This is the lower body of a benchtop centrifuge, 3,000 a year, wiped with ethanol; it surrounds the rotor and keeps spills off the electronics. Measured from the rotor's axis and the bench, a base plate lies at z 15 to 19 with six M3 screws on radius 92, a 42 mm motor reaches z 74.5 with an 8 mm shaft above; a 14 mm hub from z 85, with a 32 mm flange from z 92, carries the rotor, which sweeps radius 102 down to z 31.5 and with its plates reaches z 119.5. The lid turns 88 degrees on a 5 mm pin at y 126, z 106, lifted by two springs of 1.3 mm wire coiled round the pin; its 2 x 12 mm striker enters at y -122, and the lock hangs from two M3 screws at x ±42, y -113, z 87, pushing up with 53 N, and carries a cup that drains what drips through the striker's slot out through the base; a 95 x 69 mm key film sits at y -158.5, z 53, tilted 60 degrees, with eight keys, lamps, a 67.5 x 18.5 x 0.3 mm display filter and four M3 display screws behind, and a switch needing a 19.2 x 13 mm cut-out at x 26 and a 12 mm socket at x -26 lie at z 48.5 on the back.

The body must be bowl, deck and outer shell at once, so I mould it in one piece in ABS, with 2.5 mm walls, 3.7 mm low on the rear sides where the shell flares, and 1 degree of draft. Slides form the hinge holes and the openings in panel and back; the panel's four screw holes are drilled.

The bowl has a radius of 111 mm at the deck and its floor at z 26.5. That leaves 8.8 mm beside the rotor and 5 mm below it. A dome rises from the floor over the motor. Its 22 mm shaft hole has a 3 mm kerb, so liquid on the dome does not run through.

At the back, the hinge notch goes down to z 98, below the top of the rotor, so the bowl's wall runs on across the whole notch, up to z 122. Without it, a gap about 21 mm wide would stay open with the lid shut on each side of the middle knuckle, 11.5 mm high between pin and lid, through which a slim finger could reach the spinning rotor and slung liquid could get out. A wall level with the deck, at z 117.5, would still let the plates' top 2 mm sling liquid out under the lid, whose underside there is at z 120. At z 122 the wall laps the lid by 2 mm, and the straight way in past pin, lid and wall is only about 5 mm wide. The wall thins from 2.7 mm at the notch's floor to 1.9 mm at the top, so that the mould draws off upward.

Six short legs take heat-set inserts for the base screws. The lock's frame bears up against two wells under the deck, so a tug on the lid presses it against them, and the screws only carry its weight and keep it from tipping. The striker's slot narrows from about 4.8 to 2.4 mm and so centres the striker. The flat back leans by 2 degrees and stops the lid at 88.

The model, in CadQuery:

```python
"""Housing."""

from math import cos, radians, sin, tan
import cadquery as cq

RIBS = [
    (0, -186, 0, -137, 93, 23, 0.42), (32, -184, 30, -136, 93, 23, 0.41),
    (63, -175, 58, -131.5, 93, 22, 0.39), (85, -155, 79, -113, 93, 21, 0.41),
    (103.5, -117, 96, -83, 94, 19, 0.45), (119, -73, 110.5, -52, 98, 17, 0.47),
    (129, -28, 120.5, -19, 103, 16, 0.47), (131.5, 13, 124, 15, 107, 16, 0.48),
    (127.5, 50, 123, 49, 110, 18, 0.52), (120.5, 83, 117, 82, 111, 23, 0.59),
    (105, 115, 102, 113, 111, 30, 0.69), (78, 138, 76, 135, 111, 36, 0.8),
    (41, 145.5, 40, 142, 111, 39, 0.86), (0, 147, 0, 143, 111, 40, 0.88)]
UNDERSIDE, CROWN, CROWN_SLOPE, BELLY = 15, 156.5, 3.5, 3
WALL, DRAFT = 2.5, 1
SEAM = [(-110, 91), (-84, 92.5), (-52, 98), (-19, 104.5), (15, 109), (49, 111.5), (82, 112.5)]  # y, z
STEP_INSET = 3.5
FLARE, FLARE_LINE = 1.2, [(10, UNDERSIDE), (105, 72), (160, 72), (160, UNDERSIDE)]
DECK_Z, DECK_SLOPE, DECK_TOP = 110.5, 7, 117.5
BOWL_R, BOWL_FLOOR = 111, 26.5
DOME = [(37.3, BOWL_FLOOR), (35.2, 36), (28, 87), (0, 87)]  # over the motor
DOME_HOLE, DOME_LIP = 22, 3
LEGS = [(92 * cos(radians(a)), 92 * sin(radians(a))) for a in range(30, 360, 60)]
PANEL = cq.Location((0, -158.5, 53), (60, 0, 0))
FILM_W = 95
FILM_H = 69
FILM_R = 4
KEY_PITCH = 14.6
KEY_ROWS = (0, -15)
KEYS = [((k - 1.5) * KEY_PITCH, y) for y in KEY_ROWS for k in range(4)]
LAMPS = [(-19.5, 18.5), (-19.5, 12.5), (19.5, 18.5), (17, 5)]
DIGITS_Y, FILTER_W, FILTER_H, FILTER_R = 15.5, 62.5, 13.5, 2.2
FILTER_T, FILTER_LAP = 0.3, 2.5  # the film laps the filter all round
PANEL_POSTS = [(x, y) for x in (-39, 39) for y in (-20, 22)]
HINGE_Y, HINGE_Z, OPENING, STOP_REACH = 126, 106, 88, 14
PIN_HOLE = 5.2
PIN_HALF = 65.5
KNUCKLE_HALF, KNUCKLE_R, NOTCH_HALF, NOTCH_Z, CHEEK_X = 19, 8.5, 44.3, 98, 62
NOTCH_WALL_TOP = 122  # laps the lid's underside, at z 120, by 2
COIL_R = 3.75
COIL_WIRE = 1.3
LEG_Y = HINGE_Y + COIL_R
REAR = cq.Location((0, HINGE_Y, HINGE_Z), (-OPENING, 0, 0)) * cq.Location((0, 0, STOP_REACH))  # flat back, the lid's stop
SOCKET, ROCKER = REAR * cq.Location((-26, 58, 0)), REAR * cq.Location((26, 58, 0))
LOCK_Y = -122
STRIKER_W = 12
FRAME_TOP = 87
TAB_X = 42
TAB_Y = -113
BASE_T = 4
BASE_TOP = UNDERSIDE + BASE_T


def form(inset):
    """The solid from which housing and lid are cut, inset from their outer face."""
    ribs, top = [], cq.Plane(cq.Location((0, 0, CROWN), (CROWN_SLOPE, 0, 0)))
    for side, rows in ((1, RIBS), (-1, RIBS[-2:0:-1])):
        for fx, fy, x, y, z, rise, reach in rows:
            foot, waist = cq.Vector(side * fx, fy, UNDERSIDE), cq.Vector(side * x, y, z)
            lean = cq.Vector(side * (fx - x), fy - y, 0)
            belly = (foot + waist) * 0.5 + lean * min(BELLY / lean.Length, 0.2)
            shoulder = waist + (waist - belly) * (rise / (z - belly.z))
            crown = [top.toWorldCoords((side * x * k, y * k, 0)) for k in (reach, 0.04)]
            ribs.append(cq.Wire.assembleEdges([
                cq.Edge.makeBezier([foot, belly, waist]),
                cq.Edge.makeBezier([waist, shoulder, *crown]),
            ]))
    rings, count = [], len(ribs)
    for step in range(19):
        spots, points = [rib.positionAt(step / 18) for rib in ribs], []
        for k, rib in enumerate(ribs):
            out = (spots[(k + 1) % count] - spots[k - 1]).cross(rib.tangentAt(step / 18)).normalized()
            if step == 0:
                out = cq.Vector(out.x, out.y, 0) * (1 / (1 - out.z ** 2))
            points.append(spots[k] - out * inset)
        nose = (points[1] - points[-1]) * 0.5
        ring = cq.Edge.makeSpline(
            [*points, points[0]], tangents=[nose, nose], parameters=list(range(count + 1)), scale=False
        )
        rings.append(cq.Wire.assembleEdges([ring]))
    return cq.Workplane(obj=cq.Solid.makeLoft(rings))


def turned(*profile):
    return cq.Workplane("XZ").polyline(profile).close().revolve(360, (0, 0, 0), (0, 1, 0))


def across(profile):
    """A side view, run through the whole width."""
    return cq.Workplane("YZ").polyline(profile).close().extrude(180, both=True)


def frustum(one, other):
    """The solid between two level rectangles, each x0, x1, y0, y1, z."""
    front, side = [
        cq.Workplane(view)
        .polyline([(one[k], one[4]), (one[k + 1], one[4]), (other[k + 1], other[4]), (other[k], other[4])])
        .close()
        .extrude(250, both=True)
        for view, k in (("XZ", 0), ("YZ", 2))
    ]
    return front.intersect(side)


def block(x0, x1, y0, y1, z0, z1, taper=DRAFT):
    """A drafted block that narrows from z0 toward z1."""
    less = abs(z1 - z0) * tan(radians(taper))
    return frustum((x0, x1, y0, y1, z0), (x0 + less, x1 - less, y0 + less, y1 - less, z1))


def rounded(width, height, radius):
    return cq.Sketch().rect(width, height).vertices().fillet(radius)


def pierced(sketch, place, way):
    """A sketch at its place, run along a vector that may be oblique to it."""
    return cq.Workplane("XY").newObject(
        [cq.Solid.extrudeLinear(face.moved(place), cq.Vector(*way)) for face in sketch]
    )


def copies(tool, points, z):
    """A tool repeated at points on one level."""
    return (
        cq.Workplane("XY", origin=(0, 0, z))
        .pushPoints(points)
        .eachpoint(lambda loc: tool.val().moved(loc), True)
    )


def under_seam(drop):
    line = [(y, z - drop) for y, z in SEAM]
    return (
        cq.Workplane("YZ")
        .spline(line, tangents=[(1, 0), (1, 0)])
        .lineTo(220, line[-1][1])
        .lineTo(220, 0)
        .lineTo(-220, 0)
        .lineTo(-220, line[0][1])
        .close()
        .extrude(180, both=True)
    )


def bowl(grow):
    slope, floor = tan(radians(DRAFT)), BOWL_FLOOR - grow
    dome = [(max(r - grow, 0), z - grow) for r, z in DOME]
    rim = (BOWL_R + grow + slope * (130 - DECK_Z), 130)
    corner = (BOWL_R + grow - slope * (DECK_Z - floor), floor)
    side = cq.Sketch().polygon([*dome, (0, 130), rim, corner, dome[0]])
    for (x, y), radius in ((corner, 8 + grow), (dome[2], 5 - grow), (dome[0], 1.5 + grow)):
        side = side.reset().vertices(cq.selectors.NearestToPointSelector((x, y, 0))).fillet(radius)
    return cq.Workplane("XZ").placeSketch(side.reset()).revolve(360, (0, 0, 0), (0, 1, 0))


def clip_rooms(w):
    """Room for the hinge pin's clips"""
    room = block(CHEEK_X - w, 130, HINGE_Y - 7 - w, 160, HINGE_Z - 6 - w, 130, -DRAFT)
    return room.union(room.mirror("YZ"))


def notch_wall():
    """The bowl's wall across the hinge notch, drafted to draw upward; the bowl is still to be cut from it."""
    foot, r = NOTCH_Z - 1, BOWL_R + WALL
    less = (NOTCH_WALL_TOP - foot) * tan(radians(DRAFT))
    outside = turned((0, foot), (r, foot), (r - less, NOTCH_WALL_TOP), (0, NOTCH_WALL_TOP))
    return outside.intersect(block(-NOTCH_HALF - 1.5, NOTCH_HALF + 1.5, 60, 160, foot, NOTCH_WALL_TOP))


def housing_body(w):
    """The housing as a solid, w inside its outer faces."""
    body = form(w).intersect(under_seam(w))
    knee = (DECK_TOP - DECK_Z) / tan(radians(DECK_SLOPE))
    front = DECK_Z - 150 * tan(radians(DECK_SLOPE))
    deck = across([(-150, 80), (150, 80), (150, DECK_TOP - w), (knee, DECK_TOP - w), (-150, front - w)])
    body = body.union(form(STEP_INSET + w).intersect(deck))
    if not w:
        body = body.union(form(-FLARE).intersect(across(FLARE_LINE)))
    behind = cq.Workplane(cq.Plane(REAR * cq.Location((0, 0, -w)))).box(300, 300, 30, centered=(True, True, False))
    body = body.cut(behind)
    body = body.cut(block(-NOTCH_HALF - w, NOTCH_HALF + w, 90, 160, NOTCH_Z - w, 130, -DRAFT))
    knuckle = block(w - KNUCKLE_HALF, KNUCKLE_HALF - w, BOWL_R - 3 + w, HINGE_Y + KNUCKLE_R - w, NOTCH_Z, HINGE_Z + KNUCKLE_R - w)
    body = body.union(knuckle.edges("|X and >Z").fillet(8 - w))
    if w:  # the springs' legs bear on the rear edge of this opening
        body = body.union(block(w - KNUCKLE_HALF, KNUCKLE_HALF - w, BOWL_R - 3 + w, LEG_Y + COIL_WIRE / 2, NOTCH_Z, NOTCH_Z - 4, -DRAFT))
    else:  # keeps fingers from the rotor, and liquid in the bowl
        body = body.union(notch_wall())
    body = body.cut(bowl(w))
    film = (
        cq.Workplane(cq.Plane(PANEL * cq.Location((0, 2 * w, -w))))
        .placeSketch(rounded(FILM_W + 1 + 2 * w, FILM_H + 1 + 6 * w, FILM_R + 0.5 + w))
        .extrude(15, taper=-15)
    )
    return body.cut(film)


def striker_slot():
    """The funnel in the deck that centres the striker on the hook."""
    front, back = LOCK_Y - STRIKER_W / 2 - 2, LOCK_Y + STRIKER_W / 2 + 0.8
    return frustum((-1.2, 1.2, front, back, FRAME_TOP + 3), (-2.8, 2.8, front - 0.4, back + 0.4, FRAME_TOP + 10.5))


def filter_outline(play=0.0):
    lap = FILTER_LAP + play
    return rounded(FILTER_W + 2 * lap, FILTER_H + 2 * lap, FILTER_R + lap)


housing = housing_body(0).cut(housing_body(WALL).cut(clip_rooms(WALL))).cut(clip_rooms(0))

# legs for the inserts
leg_h = BOWL_FLOOR - BASE_TOP - 1
housing = housing.union(copies(turned((0, 0), (4, 0), (4.1, leg_h), (0, leg_h)), LEGS, BASE_TOP))
housing = housing.cut(cq.Workplane("XY", origin=(0, 0, BASE_TOP)).pushPoints(LEGS).circle(2).extrude(5.5))

# wells for the lock's screws
tabs = [(x, TAB_Y) for x in (-TAB_X, TAB_X)]
housing = housing.union(copies(turned((0, 0), (5, 0), (5.15, 8), (0, 8)), tabs, FRAME_TOP))
screw = turned((0, 0), (1.7, 0), (1.7, WALL), (3.2, WALL), (3.4, 14), (0, 14))
housing = housing.cut(copies(screw, tabs, FRAME_TOP))

housing = housing.union(block(-3.5, 3.5, LOCK_Y - 9.2, LOCK_Y + 9.5, FRAME_TOP + 7.3, FRAME_TOP + 3))  # drip lip under the slot
housing = housing.cut(striker_slot())

# kerb under the hub's flange
dome_top, hole_r = DOME[-1][1], DOME_HOLE / 2
housing = housing.union(turned(
    (0, dome_top), (hole_r + 2, dome_top), (hole_r + 1.7, dome_top + DOME_LIP), (0, dome_top + DOME_LIP)
))
housing = housing.cut(turned(
    (0, dome_top - DOME_LIP), (hole_r + 0.2, dome_top - DOME_LIP), (hole_r, dome_top + DOME_LIP), (0, dome_top + DOME_LIP)
))

housing = housing.cut(block(WALL - KNUCKLE_HALF, KNUCKLE_HALF - WALL, HINGE_Y + 1.5, 150, NOTCH_Z, 120, -DRAFT))
housing = housing.cut(
    cq.Workplane("YZ").center(HINGE_Y, HINGE_Z).circle(PIN_HOLE / 2).extrude(PIN_HALF, both=True)
)

# openings under the film
rounds = (
    cq.Sketch()
    .push([(x, y - 0.7) for x, y in KEYS]).circle(3.2).reset()
    .push([LAMPS[-1]]).circle(1.8).reset()
)
housing = housing.cut(pierced(rounds, PANEL, (0, 4, 0)))
window = rounded(FILTER_W - 3, FILTER_H - 1.7, 1)
housing = housing.cut(pierced(window, PANEL * cq.Location((0, DIGITS_Y - 0.3, 0)), (0, 4, 0)))

# rebate for the filter, run out into the open above the panel
housing = housing.cut(
    cq.Workplane(cq.Plane(PANEL * cq.Location((0, DIGITS_Y, -FILTER_T))))
    .placeSketch(filter_outline(0.1))
    .extrude(2 * FILTER_T, taper=-35)
)

housing = (
    housing.copyWorkplane(cq.Workplane(cq.Plane(PANEL)))
    .pushPoints(PANEL_POSTS)
    .cskHole(2 * 1.7, 2 * 3.36, 90, 4)
)

housing = housing.cut(pierced(cq.Sketch().circle(6.15).rect(13, 11.3, mode="i"), SOCKET, (0, -4, 0)))
housing = housing.cut(pierced(cq.Sketch().rect(19.4, 13), ROCKER, (0, -4, 0)))

result = housing
```
